The lower plastic shell of an indoor robot is 4 mm thick and needs holding near its foot, so that a shoe or trolley pushing with 200 N doesn't move it. Each stay stands on the base plate, on two M5 threads 22 mm apart along the shell. Measured from the line of those threads, the plate's edge is 22 mm outboard. The shell's inner face is 29 mm outboard at a height of 33 mm above the plate, where an M5 screw comes through it from outside, and it leans inward by 3° as it rises. Assume that one stay takes the whole push. Four are made a year.

What is wanted is a stiff upright that lies flat on a leaning wall, with a thread in it, because nobody can reach a nut behind the shell. A bent steel angle does it: S235 sheet, laser-cut, bent once and zinc-plated.

The bend is 87°, not 90°, so the upright lies flush against the shell and the screw doesn't dish the plastic. Sheet 5 mm thick gives the M5 screw about six turns of thread in the upright itself.

The part is 44 mm wide, which holds both foot screws with 11 mm from hole centre to edge. Pushed with 200 N at 33 mm, the foot sees 200 × 33 = 6,600 N mm. Across its two 5.5 mm holes 33 mm of width remains, with a section modulus of 33 × 5² / 6 = 138 mm³, so the stress is 48 MPa, far below yield. The foot reaches 14 mm inboard of its screws, which gives them a lever against the tilt.

CAD program (build123d, mm):

```python
"""Skirt stay, drawn in its place on the robot: x runs outboard from the robot's middle, z up from the floor.
The line of the plate's threads is at x = 298, the plate's top at z = 180."""

import math
from build123d import *

def cos(angle):
    return math.cos(math.radians(angle))


def tan(angle):
    return math.tan(math.radians(angle))


CLEAR = {3: 3.4, 4: 4.5, 5: 5.5, 6: 6.6, 8: 9, 10: 11}  # ISO 273 medium
WALL = 4
WAIST_Z = 654
WAIST_HALF = 308
TAPER = 3
BASE_Z = 170
BASE_T = 10
BASE_TOP = BASE_Z + BASE_T
SKIRT_STAY_Z = BASE_TOP + 33
SKIRT_STAY_FEET = [(298, -11), (298, 11)]
STAY_T = 5


def skirt_side(side, y):
    """A spot on the lower shell's side, z outward."""
    return Location((side * (WAIST_HALF + (WAIST_Z - SKIRT_STAY_Z) * tan(TAPER)), y, SKIRT_STAY_Z), (0, side * (90 - TAPER), 0))


def rod(d, z0, z1, mode=Mode.ADD):
    with Locations((0, 0, (z0 + z1) / 2)):
        Cylinder(d / 2, abs(z1 - z0), mode=mode)


def bore(d, z0, z1):
    rod(d, z0, z1, Mode.SUBTRACT)


def holes(spots, d, z0, z1):
    with Locations(*spots):
        bore(d, z0, z1)


def bent(line, t, radius=None):
    """The section of sheet t thick, bent along a centre line."""
    spots, radius = [Vector(p) for p in line], radius or t
    ways = [(b - a).normalized() for a, b in zip(spots, spots[1:])]
    pairs = list(zip(ways[:1] + ways, ways + ways[-1:]))
    mitres = [Vector(-a.Y - b.Y, a.X + b.X) * (t / 2 / (1 + a.dot(b))) for a, b in pairs]
    with BuildSketch(mode=Mode.PRIVATE) as section:
        Polygon(*[p - m for p, m in zip(spots, mitres)], *[p + m for p, m in zip(spots, mitres)][::-1], align=None)
        for spot, mitre, (a, b) in list(zip(spots, mitres, pairs))[1:-1]:
            inward = mitre * math.copysign(1, a.cross(b).Z)
            fillet(section.vertices().sort_by_distance(spot + inward)[0], radius)
            fillet(section.vertices().sort_by_distance(spot - inward)[0], radius + t)
    return section.sketch


def folded(line, t, width):
    """Sheet that is bent along a centre line in the xz plane."""
    with BuildPart() as sheet:
        with BuildSketch(Plane.XZ):
            add(bent(line, t))
        extrude(amount=width / 2, both=True)
    return sheet.part


SKIRT_STAY = [(SKIRT_STAY_FEET[0][0] - 14, BASE_TOP + STAY_T / 2)]
SKIRT_STAY += [(WAIST_HALF + (WAIST_Z - z) * tan(TAPER) - (WALL + STAY_T / 2) / cos(TAPER), z) for z in (BASE_TOP + STAY_T / 2, SKIRT_STAY_Z + 12)]

with BuildPart() as stay:
    add(folded(SKIRT_STAY, STAY_T, 44))
    holes(SKIRT_STAY_FEET, CLEAR[5], BASE_TOP, BASE_TOP + STAY_T)
    holes([skirt_side(1, 0)], 5, 0, -WALL - STAY_T - 1)

result = stay.part
```
